- Left upright of a sliding mast that guides a falling weight. Datum: lower end and axis; "inner" faces the weight.
- Base plate at 0; head plate at 5,445.
- Slides through trolley windows 126 x 86, long side along the beam.
- A support leg, 100 x 60, slides inside the lower part.
- A 25 pin crosses from front to back and floats between heights 120 and 135, in slotted plates on both faces.
- Inner face: guide rail, M6 screws every 90 from 40 to 580, then every 360 from 670 to 3,910.
- Rear face: stops at 2,925 and 4,510, each with three M6 screws 20 apart; M16 glands at 1,430 and 5,395; clip screw M6 at 810, 14 off centre.
- Lifting bracket at 2,600: two M16 bolts, 32 either side of the axis.
- Loads: 3.6 kN lift, 163 outboard; 35 kN mean between base and pin when the weight misses.
- Three a year.

Stock tube 120 x 80 x 6 fits the windows with 3 mm a side and leaves 4 mm around the inner leg. It is sawn from S355 to 5,445 mm.

The lift bends it with 3.6 kN x 0.163 m = 590 Nm, only 9 MPa. A missed blow pulls on the section at the pin: 35 kN over 1,600 mm², net of the pin's holes and the rail screw's beside them, is 22 MPa, which leaves room for peaks.

The hole there is 44 mm, larger than the pin's 40 mm sweep, so the pin bears on the slotted plates and never on the tube. The bracket's holes are 25 mm, for welded sleeves that stop its bolts crushing the walls.

Most holes are drilled in a jig. The rail's are drilled through the clamped rail and tapped after the mast is welded, when the tube has taken its final shape. A 20 mm hole in the front face at 2,450 takes a blanking plug.

The model, in build123d:

```python
"""Left column. Heights count from the floor here: its lower end, the brief's datum, stands at z = 140. The inner face looks to +X, the front to -Y."""

from build123d import *

TUBE_WALL = 6
TUBE_R = 12
PLATE = 20  # thickness of the trolley's deck
DECK_Z = 4575
DECK_TOP = DECK_Z + PLATE
TRAY_Z = 4110
PAD_T = 25
COLUMN_W = 120
COLUMN_D = 80
COLUMN_Z = (140, 5585)
MAST = (-10, 1000)
LEG_PIN_Z = 260
LEG_PIN_FLOAT = 15
LEG_PIN_ROOM = 44
CLIP_Z = 950
CLIP_SCREW = 14
LEAD_GLANDS = (1570, 5535)
RAIL_SCREWS = (*range(180, 810, 90), *range(810, 4100, 360))
STOP, STOP_SCREWS = (60, 40, 20), (-20, 0, 20)
STOP_Z = (TRAY_Z - PAD_T - MAST[1] - STOP[1] / 2, DECK_TOP + PAD_T - MAST[0] + STOP[1] / 2)
BLOCK_Z = 2740
BLOCK_BOLTS = (-32, 32, 90)
COLUMN_SLEEVE = (25, 4)
CAP_PLUG_Z = 2590
BASE = (Align.CENTER, Align.CENTER, Align.MIN)
FRONT = (0, -1, 0)
BACK = (0, 1, 0)


def toward(point, way):
    return Plane(point, z_dir=way).location


def boss(points, way, d, length, mode=Mode.ADD):
    with Locations(*[toward(p, way) for p in points]):
        Cylinder(d / 2, length, align=BASE, mode=mode)


def drill(points, way, d, depth):
    boss(points, way, d, depth, Mode.SUBTRACT)


def tube_section(width, height, wall, radius):
    with BuildSketch() as sketch:
        RectangleRounded(width, height, radius)
        RectangleRounded(width - 2 * wall, height - 2 * wall, radius - wall, mode=Mode.SUBTRACT)
    return sketch.sketch


side = -1

with BuildPart() as part:
    extrude(Pos(0, 0, COLUMN_Z[0]) * tube_section(COLUMN_W, COLUMN_D, TUBE_WALL, TUBE_R), amount=COLUMN_Z[1] - COLUMN_Z[0])
    drill([(-side * COLUMN_W / 2, 0, z) for z in RAIL_SCREWS], (side, 0, 0), 6, TUBE_WALL)
    drill([(x, COLUMN_D / 2, z) for x in STOP_SCREWS for z in STOP_Z], FRONT, 6, TUBE_WALL)
    drill([(x, -COLUMN_D / 2, BLOCK_Z) for x in BLOCK_BOLTS[:2]], BACK, COLUMN_SLEEVE[0], COLUMN_D)
    drill([(0, -COLUMN_D / 2, LEG_PIN_Z + LEG_PIN_FLOAT / 2)], BACK, LEG_PIN_ROOM, COLUMN_D)
    drill([(CLIP_SCREW, COLUMN_D / 2, CLIP_Z)], FRONT, 6, TUBE_WALL)
    drill([(0, COLUMN_D / 2, z) for z in LEAD_GLANDS], FRONT, 16, TUBE_WALL)
    if side < 0:
        drill([(0, -COLUMN_D / 2, CAP_PLUG_Z)], BACK, 20, TUBE_WALL)

result = part.part
```
